An overload must bend this strip until it trips a 10 A breaker. The pole's whole current flows through it.

Datum: the middle of its lower edge; X across, Y along it.

- Root: welded by its front face to a steel leg 7 mm wide, flat up to Y = 4.9.
- Tip: works a plastic slider whose fork lies at Y = 31 to 33. The fork's slot is 1.05 mm wide. Its body is at X = 4.6, and its tines reach in to X = 2.6 in front and 1.8 behind.
- Current leaves by a braid on the front face at X = 2.5, Y = 28.5.

The tip must move backwards about 3.4 mm to trip: not at 10.5 A, but within an hour at 13 A, in air at 40 °C. A screw can tilt the root for fine setting. Loss at 10 A: at most 1 W.

Fitting it back to front must be impossible. 600,000 a year.

Thermostat strip heated by its own current needs no separate heater. It is blanked flat from 0.6 mm stock, which passes the fork's slot freely.

The root is 7 mm wide to match the leg. Above it the strip tapers from 6 mm to 4.5 mm at Y = 26.5, since the bending moment from the fork also falls towards the tip.

Between leg and braid it is 23.6 mm long with a mean section of 3.15 mm². At 1.1 microhm-metres that makes 8 milliohms, or 0.8 W at 10 A. Stiffness at the fork is about 3 x 135,000 x 0.094 / 27³ = 1.9 N/mm.

The head reaches out on one side only, to X = 4.2, into the fork and under the braid. Turned over sideways, it would stop short of the braid's middle. Turned over end for end, though, it still fits: the 7 mm root then lies under the braid and in the fork, and the strip bends the wrong way and never trips. So its shape alone does not keep the active layer forward. The jig that welds it to the leg therefore has a nest cut to the strip's whole outline, 0.1 mm clear all round, which takes it one way only: end for end, the 7 mm root meets a nest about 6.5 mm wide and stays on its rim. The jig's lid presses on the strip's upper end, and shuts only when that lies in the nest.

Travel is estimated at 2.3 mm at 10.5 A and 3.3 mm at 13 A. That is a narrow band, to be tested and set with the screw. As stamped, the strip falls 0.1 mm short at 13 A: the screw must tilt its tip back by about 0.6 mm, so that it trips at 2.8 mm of bending, in the middle of the band. The model below is the flat strip as stamped; the tilt is set at its root, in the pole.

The part in FreeCAD (millimetres):

```python
"""Bimetal."""

import FreeCAD as App
import Part
from FreeCAD import Vector

BIMETAL_T = 0.6
BIMETAL = [(-3.5, 0, 0.5), (3.5, 0, 0.5), (3.5, 4, 0.5), (3, 5, 0.5), (2.25, 26.5, 1), (4.2, 26.5, 0.5), (4.2, 33, 0.5), (-2, 33, 0.5),
           (-3, 5, 0.5), (-3.5, 4, 0.5)]  # in the welding jig's nest, this outline keys the active layer

points = [Vector(x, y, 0) for x, y, radius in BIMETAL]
bimetal = Part.Face(Part.makePolygon(points + points[:1])).extrude(Vector(0, 0, BIMETAL_T))
for x, y, radius in BIMETAL:
    middle = Vector(x, y, BIMETAL_T / 2)
    corner = [e for e in bimetal.Edges if e.CenterOfMass.distanceToPoint(middle) < 0.001]
    bimetal = bimetal.makeFillet(radius, corner)

result = bimetal
Part.show(result)
```
